Bare steel edges would cut the wire where it turns at the ends of a motor's armature. Each end needs an insulator, the same at both: 60,000 a year.

Sizes are about the shaft's axis.
- Core: 44 mm round, with ten slots. The slots start at radius 10.5 mm, the teeth between them are 4.2 mm wide, and the mouths are 2.4 mm wide.
- Slot liners: insulating paper, 0.25 mm thick. Each lines one slot through the core and both insulators.
- Shaft: 12 mm. At one end a 13 mm collar, 8.5 mm long, stops the pack. The commutator sits against the collar's other end.
- Winding heads: 7.5 to 8.5 mm long beyond the insulator, from radius 7.8 mm outward. They are wound tight and get hot.
- Magnets with a 45.2 mm bore surround it.
- It turns at 3200 rpm and must not shift while the coils are wound.

The wire needs an insulated edge at every slot and a sleeve round the shaft. One PA6-GF30 moulding gives both; the glass filling keeps it stiff under tight, warm coils.

The disc is 1.5 mm thick and repeats the core's slots and teeth, so that wire and slot liners pass straight through. At 43 mm it stays half a millimetre inside the core's rim and 1.1 mm from the magnets. Its 11.95 mm bore presses onto the shaft.

A hub 15.4 mm round stands 8.2 mm out and keeps the inner turns off the shaft. The heads would reach 1.5 to 2.5 mm past a 6 mm hub, and there a tight turn could slip over its end onto bare steel. At 8.2 mm the hub covers the shorter head and leaves 0.3 mm to the commutator at the longer one, too narrow for the 0.6 mm wire. The hub's own bore is 13.3 mm, so it slips over the 13 mm collar while the disc bears on the collar's end. At the other end the same hub simply surrounds the plain shaft, and stops 1.3 mm short of the motor's bearing. All features face one way, so the mould needs no slides.

The part in CadQuery (millimetres):

```python
"""End insulator."""

import math
import cadquery as cq

SHAFT_D, SHAFT_COLLAR_D, ARMATURE_PRESS = 12, 13, 0.05  # stack and commutator are pressed up to the collar
ARMATURE_D = 44
SLOTS = 10
TOOTH_W, SLOT_ROOT, SLOT_SHOULDER, SLOT_NECK, SLOT_MOUTH, SLOT_CORNER = 4.2, 10.5, 19.4, 20.6, 2.4, 0.5
INSULATOR_T, INSULATOR_D, INSULATOR_HUB = 1.5, 43, (15.4, 8.2)  # the hub ends 0.3 mm short of the commutator, too close for a wire to slip in


def tan(degrees):
    return math.tan(math.radians(degrees))


def slot_points():
    """One armature slot about +x, open past the rim."""
    def side(x):
        return x * tan(180 / SLOTS) - TOOTH_W / 2 / math.cos(math.pi / SLOTS)

    upper = [(SLOT_ROOT, side(SLOT_ROOT)), (SLOT_SHOULDER, side(SLOT_SHOULDER)), (SLOT_NECK, SLOT_MOUTH / 2), (ARMATURE_D / 2 + 1, SLOT_MOUTH / 2)]
    return [*[(x, -y) for x, y in upper], *upper[::-1]]


def slotted_disc(diameter, thickness):
    slot = cq.Workplane("XY").polyline(slot_points()).close().extrude(thickness).edges("|Z").fillet(SLOT_CORNER)
    disc = cq.Workplane("XY").circle(diameter / 2).circle((SHAFT_D - ARMATURE_PRESS) / 2).extrude(thickness)
    for i in range(SLOTS):
        disc = disc.cut(slot.rotate((0, 0, 0), (0, 0, 1), i * 360 / SLOTS))
    return disc


bore, hub, top = SHAFT_COLLAR_D / 2 + 0.15, INSULATOR_HUB[0] / 2, INSULATOR_T + INSULATOR_HUB[1]
collar = (
    cq.Workplane("XZ")
    .polyline([(bore, INSULATOR_T), (hub, INSULATOR_T), (hub - 0.1, top), (bore + 0.1, top)])
    .close()
    .revolve(360, (0, 0, 0), (0, 1, 0))
)

result = slotted_disc(INSULATOR_D, INSULATOR_T).union(collar)
```
